An upright intermediate shaft in a small helicopter's drive needs a bearing support at each end. One design serves both ends; 400 a year.

Datum: the shaft's axis, at the support's face toward the gears.
- Bearing 12 × 28 × 8 mm, flush with that face.
- Two frame plates, inner faces 78 mm to either side. Each has 4.5 mm holes 13 mm ahead of and 10.5 mm behind the axis, 5 mm outward from the datum face.
- A 10 mm thick deck, level with the support, has its front face 16.5 mm behind the axis.
- Free room ahead: 45 mm.
- Radial load up to 450 N from belt and gear.
- The lower support must come off in the field, leaving bearing and shaft in place, so that a closed belt can pass the shaft's end.
- Outdoors, dust and spray drift.

The belt change decides the form: a separate bar across the frame, butted against the deck, and not a hole in the deck itself. The bearing seat is bored 28.02 mm, a slip fit, so the bar pulls off by hand. It is 8 mm deep, with a 2 mm floor around a 24 mm hole. In the upper bar the bearing, which is pressed on the shaft, is bonded with retaining compound: the shaft hangs from it while the lower bar is off.

I mill the bar from 6061, 156 × 35.5 × 10 mm, and tap M4 into its ends, 9.5 mm deep. Two windows of 43 × 21.5 mm lighten it. They leave rails 7 mm wide and 15 mm of solid metal at each end for the threads.

With 450 N in the middle, each rail carries about 112 N of shear past a window. Its bending stress is 112 × 21.5 / 82 = 29.4 N/mm², and bending of the whole bar adds less than 10. 6061 yields near 275. Anodising deals with the spray on the bar. The 24 mm hole leaves the bearing open to spray and dust, so it must be a sealed one (2RS).

CAD program (FreeCAD, mm):

```python
"""Countershaft bar. Butts on a deck's front face. The lower one slips off its bearing, and lets the belt pass the shaft's end.

The origin lies 85 mm behind the shaft's axis, level with the face toward the gears; y points to the rear, and z outward, away from the gears."""

import FreeCAD as App
import Part
from FreeCAD import Vector

FRAME_IN = 78
DECK_T = 10
BAR_FROM, DECK_FROM, BAR_SCREW_Y = -104, -68.5, (-98, -74.5)
MODULE = 2
MAIN_TEETH = 68
PINION_TEETH = 17
COUNTER_Y = -MODULE * (MAIN_TEETH + PINION_TEETH) / 2
PITCH = {2: 0.4, 2.5: 0.45, 3: 0.5, 4: 0.7, 5: 0.8, 6: 1, 8: 1.25, 10: 1, 12: 1}  # ISO coarse up to M8; M10 x 1 and M12 x 1 are fine threads
BEARINGS = {"6002": (15, 32, 9), "6001": (12, 28, 8), "6800": (10, 19, 5), "6801": (12, 21, 5), "6802": (15, 24, 5), "6806": (30, 42, 7),
            "688": (8, 16, 5), "696": (6, 15, 5), "695": (5, 13, 4)}
X = Vector(1, 0, 0)
Z = Vector(0, 0, 1)
SIDES = (1, -1)  # port, starboard


def tapped(at, along, d, depth):
    """A blind one ends in the drill's point."""
    r = d / 2 - PITCH[d] / 2
    drilled = depth + 2 * PITCH[d]
    return [Part.makeCylinder(d / 2, depth, at, along),
            Part.makeCylinder(r, drilled, at, along),
            Part.makeCone(r, 0, 0.6 * r, at + along * drilled, along)]


def seat(at, along, d, depth):
    """Bored, with a lead-in."""
    r = d / 2
    return [Part.makeCylinder(r, depth, at, along),
            Part.makeCone(r + 0.4, r, 0.4, at, along)]


def rectangle(u0, u1, v0, v1, r):
    """A block as thick as the deck, with rounded corners."""
    block = Part.makeBox(u1 - u0, v1 - v0, DECK_T, Vector(u0, v0, 0))
    return block.makeFillet(r, [e for e in block.Edges if e.BoundBox.ZLength > DECK_T / 2])


BAR_SEAT_AT = Vector(0, COUNTER_Y, 0)
BAR_SEAT_D = BEARINGS["6001"][1] + 0.02
BAR_SEAT_DEPTH = 8

piece = rectangle(-FRAME_IN, FRAME_IN, BAR_FROM, DECK_FROM, r=2)
for s in SIDES:
    u0, u1 = sorted((s * 20, s * 63))
    piece = piece.cut(rectangle(u0, u1, BAR_FROM + 7, DECK_FROM - 7, r=5.5))
piece = piece.cut(Part.makeCylinder((round(BAR_SEAT_D) - 4) / 2, DECK_T, BAR_SEAT_AT, Z))

holes = seat(BAR_SEAT_AT, Z, BAR_SEAT_D, BAR_SEAT_DEPTH)
for s in SIDES:
    for y in BAR_SCREW_Y:
        holes += tapped(Vector(s * FRAME_IN, y, DECK_T / 2), X * -s, 4, 9.5)
for hole in holes:
    piece = piece.cut(hole)

result = piece.removeSplitter()
Part.show(result)
```
